- Front half of the base of a toy robot's claw. It carries two jaws and a push button, and turns by hand in the forearm.
- Datum: wrist axis, the claw's middle plane and the height of the jaw pivots.
- Jaws: 9 mm thick, 4.5 mm bores, pivots 11 mm either side. Each swings outward about 20°.
- Button: 7.4 mm across, 1.3 mm above the pivots, with an 8.8 mm flange inside. The flange rests 9.1 mm ahead of the middle plane.
- Back half: meets this one at the middle plane and, round each pivot, 4.7 mm behind it. Screws of 2.2 × 6.5 mm come from behind along the pivots.
- Forearm: a 1.5 mm wall with an 8.3 mm hole, 9.3 to 10.8 mm above the pivots. An 8 × 1.5 mm O-ring runs in a 10.6 mm bore at 15.2 mm and needs about 13 % squeeze.
- Pull of 67 N on the claw; 100,000 a year.

The jaws need pivots and the halves need screws, and both can share one place. Each pivot is a pin moulded on this ABS half, a little over 4 mm thick, with a pilot hole for the screw. Its end enters the back half by 1 mm, so the pin is held at both ends.

A 6 mm shoulder at each pin's foot spaces the jaw from the front wall and leaves it 0.2 mm of play at each face. Side slots let the jaws swing out.

The button's hole is 7.6 mm, smaller than its flange, so the button cannot fall out. The front wall is raised there to give the flange its seat.

Half of the wrist's journal is moulded on top: 10.2 mm across, with one groove for the forearm's wall and one for the O-ring. Both are 8 mm at the root, which gives the 13 % squeeze. A 5 mm core leaves 1.5 mm of wall there. The whole neck has 30 mm², so 67 N makes 2.2 MPa.

The model, in CadQuery:

```python
"""Claw front. It faces -y. The wrist axis is x = y = 0, the claw's middle plane is y = 0, and the jaw pivots are at z = 81."""

import math
import cadquery as cq

WALL, DRAFT, CORE_DRAFT = 1.5, 1, 0.6
PLAY = 0.2  # on running diameters
SCREW_CORE, SPIGOT_BORE = 1.75, 4.2
SPIGOT = 1
JOURNAL = 10.2
GROOVE = 8
WIRE_BORE = 5
RING_GROOVE = 2
WRIST_FOOT = 90.3
WRIST_RING = 96.2
PALM, PALM_CORNER, PALM_HALF, PALM_BOSS = [(16.6, 76.3), (16.2, 89.9)], 1, 9.5, [(5.4, 74.8), (9.2, 89.4)]
JAW_PIVOT = (11, 81)
JAW_HALF = 4.5
BUTTON, BUTTON_Z = 7.4, 82.3

JAW_SCREWS, JAW_JOINT = [(s * JAW_PIVOT[0], JAW_PIVOT[1]) for s in (1, -1)], JAW_HALF + 0.2
PALM_FACE = PALM_HALF + 1.1


def tan(degrees):
    return math.tan(math.radians(degrees))


def front_plane(y):
    """A workplane at y that faces the claw's front."""
    return cq.Workplane("XZ", origin=(0, y, 0))


def both(half, inset=0):
    """A symmetric outline from its right half, with all sides moved in by the inset."""
    (x0, z0), (x1, z1) = half
    slope = (x1 - x0) / (z1 - z0)
    low, high = z0 + inset, z1 - inset
    right = [(x0 + slope * (z - z0) - inset * math.hypot(1, slope), z) for z in (low, high)]
    return [*right, *[(-x, z) for x, z in right[::-1]]]


def palm_outline(inset):
    points = both(PALM, inset)
    return cq.Sketch().polygon([*points, points[0]]).vertices().fillet(max(PALM_CORNER - inset, 0.2))


def palm_skin(inset):
    """The palm's outside; an inset thins sides and far face alike."""
    depth, bevel = PALM_HALF + 1, 1.6 - 0.6 * inset
    lean = inset + (depth - bevel) * tan(DRAFT)
    body = (
        front_plane(1 + inset)
        .placeSketch(
            palm_outline(inset),
            palm_outline(lean).moved(cq.Location((0, 0, depth - bevel))),
            palm_outline(lean + bevel).moved(cq.Location((0, 0, depth))),
        )
        .loft(ruled=True)
    )
    boss = front_plane(1.2 + inset).polyline(both(PALM_BOSS, inset)).close().extrude(PALM_FACE + 1.2, taper=DRAFT)
    return body.union(boss)


def journal(start, lip, ring, end):
    """Profile of a friction journal: a groove for the shell's lip from height lip, and one for the O-ring about height ring."""
    r, g, half = JOURNAL / 2, GROOVE / 2, RING_GROOVE / 2
    return [(r, start), (r, lip - 0.25), (g, lip - 0.15), (g, lip + WALL + 0.15), (r, lip + WALL + 0.25), (r, ring - half - 0.1),
            (g, ring - half), (g, ring + half), (r, ring + half + 0.1), (r, end - 0.4), (r - 0.4, end)]


wrist_end = WRIST_RING + 2.7
wrist = (
    cq.Workplane("YZ")
    .polyline([(0, 89), *journal(89, WRIST_FOOT, WRIST_RING, WRIST_RING + 2.6), (1, wrist_end), (0, wrist_end)])
    .close()
    .revolve(360, (0, 0, 0), (0, 1, 0))
)

palm = (
    palm_skin(0)
    .union(wrist)
    .cut(palm_skin(WALL))
    .cut(cq.Workplane("XY").box(100, 100, 300, centered=(True, False, True)))
)

# Slots for the jaws, and the hollow of the wrist
slots = (
    front_plane(0)
    .pushPoints([(s * (3.6 + 25) / 2, (70 + 83.5) / 2) for s in (1, -1)])
    .rect(25 - 3.6, 83.5 - 70)
    .extrude(JAW_JOINT, taper=DRAFT)
)
wire_bore = cq.Workplane("XY", origin=(0, 0, 87)).circle(WIRE_BORE / 2).extrude(14)
palm = palm.cut(slots).cut(wire_bore)

# Jaw pivots, each with a spigot at its tip and a shoulder at its foot
pivots = (
    front_plane(JAW_JOINT + SPIGOT)
    .pushPoints(JAW_SCREWS)
    .circle((SPIGOT_BORE - 0.1) / 2)
    .extrude(JAW_JOINT + SPIGOT + PALM_HALF - 1, taper=-0.5)
)
shoulders = (
    front_plane(-JAW_JOINT)
    .pushPoints(JAW_SCREWS)
    .circle(3)
    .extrude(PALM_HALF - 1 - JAW_JOINT, taper=-DRAFT)
)
palm = palm.union(pivots).union(shoulders)

button_bore = front_plane(-6).center(0, BUTTON_Z).circle((BUTTON + PLAY) / 2).extrude(14)
screw_cores = (
    front_plane(JAW_JOINT + 2)
    .pushPoints(JAW_SCREWS)
    .circle(SCREW_CORE / 2)
    .extrude(JAW_JOINT + 2 + 7.5, taper=CORE_DRAFT)
)

result = palm.cut(button_bore).cut(screw_cores)
```
